The soft pad of a fingertip device is a silicone skin over a hard core, and air under the skin's 1 mm top membrane sets how it feels. Counted from the top of the 3 mm plate that carries it, the pad may be 13.5 mm high, with 0.5 mm left free under the membrane; the skin's base may cover 23.2 x 29 mm, with walls of about 2 mm cast onto the core and a lip to be clamped between core and plate. The plate has a 7.4 mm hole in its middle, for a hose 4 mm outside and 2.5 mm inside, and holes for M2 screws at (0, ±7). The finger presses with up to 32 N, the air reaches 0.5 bar, and five are made a year.

The heights leave 13.5 - 1 - 0.5 = 12 mm for the core, and the skin's walls leave 19.2 x 25 mm.

Inside, a channel opens as a cone into a 12 mm chamber, and six 2 mm holes spread the air under the membrane. Printed solid in PLA on its top face, the cone closes at 45 degrees without support. Prints leak, so a thin clear paint seals the pores.

The skin must stay on while the membrane lifts. A slit 2 mm high runs round the sides, and the silicone keys into it; one flank slopes at 45 degrees, again for printing. The key alone isn't enough: cast silicone doesn't stick to PLA, and at 0.5 bar the air lifts the skin with up to 0.05 x 19.2 x 25 = 24 N and creeps down behind its soft walls. So the core's walls, slit and rebate stay free of paint and get a primer for silicone before the skin is cast; bonded there, only the membrane rises. A rebate 2 mm wide and 1.6 mm high at the base holds the lip that the plate clamps.

A 7 mm stub passes through the plate. Its socket takes the hose 7 mm deep, which gives 88 mm² to glue. Two drilled 3 mm holes first locate the core in the skin's mould and then take M2 inserts.

The model, in build123d:

```python
"""Pillow core."""

from build123d import *

LEAD_IN = 0.4
PILLOW_H = 13.5
CORE_L, CORE_W, CORE_R, CORE_EDGE = 19.2, 25, 1.5, 0.5
MEMBRANE, AIR_GAP = 1, 0.5
CORE_H = PILLOW_H - MEMBRANE - AIR_GAP
SLIT_TOP, SLIT_H, SLIT_DEPTH = 9.5, 2, 1.2
LIP_W = 2
LIP_T = 1.6
STUB_D, STUB_L = 7, 3.4
SOCKET_D, SOCKET_DEPTH = 4.3, 7  # the polyurethane tube slips in to the shoulder and is glued with epoxy, 88 mm2
AIR_HOLE, AIR_HOLES, AIR_CIRCLE, PLENUM_D, PLENUM_RIM, PLENUM_ROOF = 2, 6, 9, 12, 0.8, 1.6
CORE_SCREWS, CORE_HOLE_D, CORE_HOLE_DEPTH = 14, 3, 6  # the holes take the mould's two pins, and then M2 heat-set inserts
TUBE_BORE = 2.5
UP = (Align.CENTER, Align.CENTER, Align.MIN)
DOWN = (Align.CENTER, Align.CENTER, Align.MAX)


def turned(points):
    """The half section (radius, z) of a round piece."""
    with BuildSketch(Plane.XZ) as half:
        with BuildLine():
            Polyline(*points, close=True)
        make_face()
    return half.sketch


def core_shape(top, bottom=0):
    """The pillow core's outside, with its rebate and slit all round."""
    with BuildPart() as shape:
        with BuildSketch(Plane.XY.offset(bottom)):
            RectangleRounded(CORE_L - 2 * LIP_W, CORE_W - 2 * LIP_W, CORE_R)
        extrude(amount=LIP_T - bottom)
        with BuildSketch(Plane.XY.offset(LIP_T)):
            RectangleRounded(CORE_L, CORE_W, CORE_R)
        extrude(amount=SLIT_TOP - SLIT_H - LIP_T)
        extrude(shape.faces().sort_by(Axis.Z)[-1], amount=SLIT_DEPTH, taper=45)
        extrude(shape.faces().sort_by(Axis.Z)[-1], amount=SLIT_H - SLIT_DEPTH)
        with BuildSketch(Plane.XY.offset(SLIT_TOP)):
            RectangleRounded(CORE_L, CORE_W, CORE_R)
        extrude(amount=top - SLIT_TOP)
        chamfer(shape.edges().group_by(Axis.Z)[-1], CORE_EDGE)
    return shape.part


roof, socket, floor = CORE_H - PLENUM_ROOF, SOCKET_D / 2, SOCKET_DEPTH - STUB_L
throat = roof - PLENUM_RIM - (PLENUM_D - TUBE_BORE) / 2
with BuildPart() as core:
    add(core_shape(CORE_H))
    Cylinder(STUB_D / 2, STUB_L, align=DOWN)
    chamfer(core.edges().group_by(Axis.Z)[0], LEAD_IN)
    # The tube's socket; a cone spreads the air to the holes under the membrane.
    revolve(turned([(0, -STUB_L), (socket + LEAD_IN, -STUB_L), (socket, LEAD_IN - STUB_L), (socket, floor), (TUBE_BORE / 2, floor), (TUBE_BORE / 2, throat),
                    (PLENUM_D / 2, roof - PLENUM_RIM), (PLENUM_D / 2, roof), (0, roof)]), Axis.Z, mode=Mode.SUBTRACT)
    with Locations((0, 0, CORE_H)), PolarLocations(AIR_CIRCLE / 2, AIR_HOLES):
        Hole(AIR_HOLE / 2, PLENUM_ROOF)
    with GridLocations(0, CORE_SCREWS, 1, 2):
        Cylinder(CORE_HOLE_D / 2, CORE_HOLE_DEPTH, align=UP, mode=Mode.SUBTRACT)

result = core.part
```
